In a two-axis thumbstick, this guide bridges another one, steers the stick fore and aft and leaves it free to lean sideways. Origin at the pivot, x along the guide, z up, mm.
- It turns ±18° about x. The stick leans ±18° along x and twists a little; its edges are round, Ø2.50, from 4.3 to 8.4 above the pivot, and 2.4 wide above that. The guide is lowered over it.
- The other guide lies along y: radius 3.75, flat on top at z=2.4, turning ±18°.
- The stick pushes along y with 26 N, 7.3 above the pivot.
- Bearing bore Ø3.00, x=-8.83 to -6.83. Potentiometer slot 1.0 × 2.5, x=-11.6 to -9.1, level at mid-travel.
- Stop: gap with sides at y=±3.75, top z=-4.5, x=-7 to -5.3.
- Frame wall x=8, U notch radius 4.05, takes outward thrust; sill below z=-6.
- Gear against x=11.9, 1.2 thick, two Ø1.8 holes at y=±2.5; shaft Ø1.47 from x=7.5.
- Ten yearly.

An arch is the shape that clears the other guide and still holds the stick from both sides. It is printed in tough resin, rails up, with stock on the faces that matter; these are then milled.

The opening is 11 mm long and its roof lies 4.8 mm above the axis. The rails rise to 7.3 mm, inside the stick's round length even when it leans. Their slot is 2.53 mm wide, 0.03 over the stick, and passes over its 2.4 mm top in assembly. The slot stops 4.3 mm from the middle, so the rails are bridged at both ends. As a beam held at both ends, one rail sees 26 × 8.6 / 8 = 28 N·mm on a section of 2.5 × 2.5 mm, or about 11 MPa.

The end disc carries a Ø2.97 journal, a tang 1.03 thick for a press fit in the potentiometer, and a stop finger whose flanks stand upright at ±18°. The hub has a heel that bears on the frame wall, two Ø1.86 pegs that press into the gear, and a Ø1.5 hole for the glued shaft.

The model, in build123d:

```python
"""Y guide. Upper guide: two arched rails that bridge the X guide, with the stick sliding between them. Drawn at its finished size: stock, here 0, is what the print carries on each face that is cut to size."""

from math import cos, radians, sin
from build123d import *

SWING = 18
GEAR_AT = 11.9
HUB_D = 7.5
SLOT_END = 5.5
DISC_FACE = 6.8
CLOSE_PLAY = 0.03  # of every fit between the thumb and a potentiometer
JOURNAL_BORE, JOURNAL_LENGTH = 3, 2
JOURNAL_D = JOURNAL_BORE - CLOSE_PLAY
TANG_THICKNESS, TANG_WIDTH, TANG_END = 1.03, 2.4, 11.2  # pressed into the potentiometer's slot of 1; it lies level, as the potentiometer lies on its side
RAIL_UNDER, RAIL_TOP, RAIL_FLAT, RAIL_FOOT, RAIL_RADIUS = 4.8, 7.3, 5.2, 7.5, 2.5
RAIL_CROWN_R = 2
RAIL_SLOT_END = 4.3  # the rails are bridged at both ends, to bear the stick's 26 N at the stop
PEG_D = 1.86
PEG_R = 2.5
PEG_LENGTH = 1.2
FINGER_R = 7.7  # travel stop under each end disc; its flanks stand upright at the ends of the swing
HEEL_WIDTH, HEEL_DROP = 3.6, 5.4  # under each hub: it bears on the gear wall, so that no end thrust reaches the motor mount
SHAFT_HOLE = 1.5
SHAFT_FROM = RAIL_FOOT
NECK_D = 2.5
RAIL_SLOT = NECK_D + CLOSE_PLAY
GEAR_WALL = 8
LEAD_IN = 0.3
UP = (Align.CENTER, Align.CENTER, Align.MIN)
DOWN = (Align.CENTER, Align.CENTER, Align.MAX)


def polar(radius, angle):
    return radius * cos(radians(angle)), radius * sin(radians(angle))


def guide_ends(hub_from, stock):
    """What both guides share, along X: end disc, stop finger, journal and tang; hub, thrust heel, drive pegs and the shaft's hole."""
    with BuildPart() as ends:
        with Locations(Plane.YZ.offset(-DISC_FACE)):
            Cylinder(JOURNAL_D / 2 + stock, JOURNAL_LENGTH, align=DOWN)
        chamfer(ends.faces().sort_by(Axis.X)[0].edges(), LEAD_IN / 2)
        with Locations(Plane.YZ.offset(-DISC_FACE)):
            Box(TANG_WIDTH, TANG_THICKNESS + 2 * stock, TANG_END - DISC_FACE, align=DOWN)
        tip = ends.faces().sort_by(Axis.X)[0]
        chamfer(tip.edges(), LEAD_IN + stock, 2 * (LEAD_IN + stock), reference=tip)
        with Locations(Plane.YZ.offset(-DISC_FACE)):
            Cylinder(HUB_D / 2, DISC_FACE - SLOT_END, align=UP)
        with Locations(Plane.YZ.offset(hub_from)):
            Cylinder(HUB_D / 2, GEAR_AT - hub_from, align=UP)
        with BuildSketch(Plane.YZ.offset(-DISC_FACE)):
            right, down = polar(HUB_D / 2, -SWING)
            Polygon((-right, down), (0, -HUB_D / 2 / sin(radians(SWING))), (right, down), align=None)
            Circle(FINGER_R, mode=Mode.INTERSECT)
        extrude(amount=DISC_FACE - SLOT_END)
        with BuildSketch(Plane.XZ) as heel:
            with Locations((SLOT_END, -HEEL_DROP)):
                Rectangle(GEAR_WALL - SLOT_END, HEEL_DROP, align=Align.MIN)
            chamfer(heel.vertices().group_by(Axis.Y)[0].sort_by(Axis.X)[-1], LEAD_IN)
        extrude(amount=HEEL_WIDTH / 2, both=True)
        with Locations(Plane.YZ.offset(GEAR_AT)):
            with PolarLocations(PEG_R, 2):
                Cylinder(PEG_D / 2 + stock, PEG_LENGTH, align=UP)
            CounterSinkHole(SHAFT_HOLE / 2 - stock, SHAFT_HOLE / 2 + LEAD_IN, GEAR_AT - SHAFT_FROM, 90)
        chamfer(ends.edges().group_by(Axis.X)[-1], LEAD_IN + stock)
    return ends.part


stock = 0.0

with BuildPart() as guide:
    with BuildSketch(Plane.XZ) as arch:
        Polygon((-DISC_FACE, 0), (RAIL_FOOT, 0), (RAIL_FOOT, HUB_D / 2), (RAIL_FLAT, RAIL_TOP), (-DISC_FACE, RAIL_TOP), align=None)
        fillet(arch.vertices().group_by(Axis.Y)[-1], RAIL_CROWN_R)
        RectangleRounded(2 * SLOT_END, 2 * RAIL_UNDER, RAIL_RADIUS, mode=Mode.SUBTRACT)
    extrude(amount=HUB_D / 2, both=True)
    with BuildSketch():
        SlotOverall(2 * (RAIL_SLOT_END - stock), RAIL_SLOT - 2 * stock)
    extrude(amount=RAIL_TOP, mode=Mode.SUBTRACT)
    add(guide_ends(SLOT_END, stock))

result = guide.part
```
